We need 6,000 drums a year that drive the rubber tracks of a small classroom robot by friction. Measure z outward along the axis from the drum's inner face.

The track is 18 mm wide, centred at z 10.4, with an inside radius of 19.75 before it is stretched on. Its guide teeth are 5.4 wide and 3.3 high. It pulls the drum sideways with 4.8 N; the motor gives up to 0.11 N m.

A coupling flange, 28 across, lies from z 4 to 6 and must be centred by the drum. Two 2.9 x 9.5 tapping screws at radius 8 enter from its inner side. A 2.2 mm screw on the axis, driven from outside, goes through into the motor's shaft. A disc 43.5 across closes the outer side at z 19.5, with two more 2.9 x 9.5 screws at radius 8. Fixed screw heads reach z −1 on the inner side. Floors are dusty.

The drum is injection moulded in ABS, because its recess, bosses and groove then come out of one tool. The seat has a radius of 19.9 mm, which stretches the track slightly on. It is smooth, so a blocked track can slip.

A groove 3.9 mm deep takes the 3.3 mm guide teeth with 0.6 mm under them and about 0.7 mm each side. It is an undercut, so the mould has two slides. The rim follows the groove with a wall of about 1.8 mm under the seat and the groove's floor, growing to about 2.4 mm at the foot of the groove's sides. This avoids the thick places of a solid rim, which would sink. A 43.5 mm flange keeps the track on at the inner side; the disc does so outside.

The 2 mm web has a recess of 14.1 mm radius that centres the coupling. Four bosses stand on it: two for the coupling's screws, two for the disc's. At 0.11 N m each coupling screw carries 110 / 16 = 6.9 N. Core pins from both sides form the 2.2 mm pilot holes.

The model, in build123d:

```python
"""Drive drum."""

import math
from build123d import *

DRUM_W = 19.5
DRUM_R = 19.9
DRUM_WALL = 1.8
FLANGE_T = 1.3
WEB_Z, WEB_T = 6, 2
GROOVE_R, GROOVE_TOP, GROOVE_FLOOR = 16, 6.8, 5.6
BOSS_D, BOSS_R = 5.8, 8
BOSS_PILOT, PILOT_WAIST = 2.2, 11  # the two core pins of a drive drum's boss meet at this height
DRAFT, PIN_DRAFT, ROOT_R = 1, 0.6, 0.5
DISC_D = 43.5
CENTRE_HOLE = 2.4
TRACK_Z = (FLANGE_T + DRUM_W) / 2  # middle of the track on a drum


def outline(corners):
    """A polygon of (x, y) or (x, y, radius) corners."""
    points = [c[:2] for c in corners]
    turn = sum(a[0] * b[1] - b[0] * a[1] for a, b in zip(points, points[1:] + points[:1]))
    with BuildSketch() as shape:
        Polygon(*(points if turn > 0 else points[::-1]), align=None)
        for x, y, *radius in corners:
            if radius:
                fillet(shape.vertices().sort_by_distance((x, y, 0))[0], radius[0])
    return shape.sketch


def drafted(r, depth, angle=DRAFT):
    return r - depth * math.tan(math.radians(angle))


def drum_outside():
    """(r, z) along the outside of a drum: flange, seat, groove for the guide teeth, seat."""
    return [(DISC_D / 2, 0), (DISC_D / 2, FLANGE_T - 0.2), (DRUM_R, FLANGE_T),
            (DRUM_R, TRACK_Z - GROOVE_TOP / 2, 0.8), (GROOVE_R, TRACK_Z - GROOVE_FLOOR / 2, ROOT_R),
            (GROOVE_R, TRACK_Z + GROOVE_FLOOR / 2, ROOT_R), (DRUM_R, TRACK_Z + GROOVE_TOP / 2, 0.8),
            (DRUM_R, DRUM_W - 0.5), (DRUM_R - 0.5, DRUM_W)]


def drum_section(bore):
    """Rim of nearly even wall on a web, with a recess for the coupling on the inner side."""
    rim, well = DRUM_R - DRUM_WALL, GROOVE_R - DRUM_WALL
    inner, outer = TRACK_Z - GROOVE_TOP / 2 - DRUM_WALL, TRACK_Z + GROOVE_TOP / 2 + DRUM_WALL
    web = WEB_Z + WEB_T
    return outline(drum_outside() + [
        (rim, DRUM_W), (drafted(rim, DRUM_W - outer), outer, 0.8), (well, outer, 1.2), (drafted(well, outer - web), web, 0.8),
        (bore / 2, web), (bore / 2, WEB_Z), (well - 0.1, WEB_Z), (well + 0.2, inner), (drafted(rim, inner), inner, 0.8), (rim, 0)])


def screw_boss():
    high = DRUM_W - WEB_Z - WEB_T
    with BuildPart() as boss:
        with BuildSketch(Plane.XZ):
            r = BOSS_D / 2
            add(outline([(0, -0.5), (r + 0.6, -0.5), (r + 0.6, 0), (r, 0, ROOT_R), (drafted(r, high), high), (0, high)]))
        revolve(axis=Axis.Z)
    return boss.part


def cored_hole(d, floor, mouth):
    """What a core pin leaves: d at its floor, wider by the draft toward its chamfered mouth."""
    neck = mouth - math.copysign(0.3, mouth - floor)
    r = drafted(d / 2, -abs(neck - floor), PIN_DRAFT)
    with BuildPart() as hole:
        with BuildSketch(Plane.XZ):
            add(outline([(0, floor), (d / 2, floor), (r, neck), (r + 0.3, mouth), (0, mouth)]))
        revolve(axis=Axis.Z)
    return hole.part


with BuildPart() as drum:
    with BuildSketch(Plane.XZ):
        add(drum_section(CENTRE_HOLE))
    revolve(axis=Axis.Z)
    with Locations((0, 0, WEB_Z + WEB_T)):
        with PolarLocations(BOSS_R, 4):
            add(screw_boss())
    with PolarLocations(BOSS_R, 4):
        for mouth in (WEB_Z, DRUM_W):
            add(cored_hole(BOSS_PILOT, PILOT_WAIST, mouth), mode=Mode.SUBTRACT)

result = drum.part
```
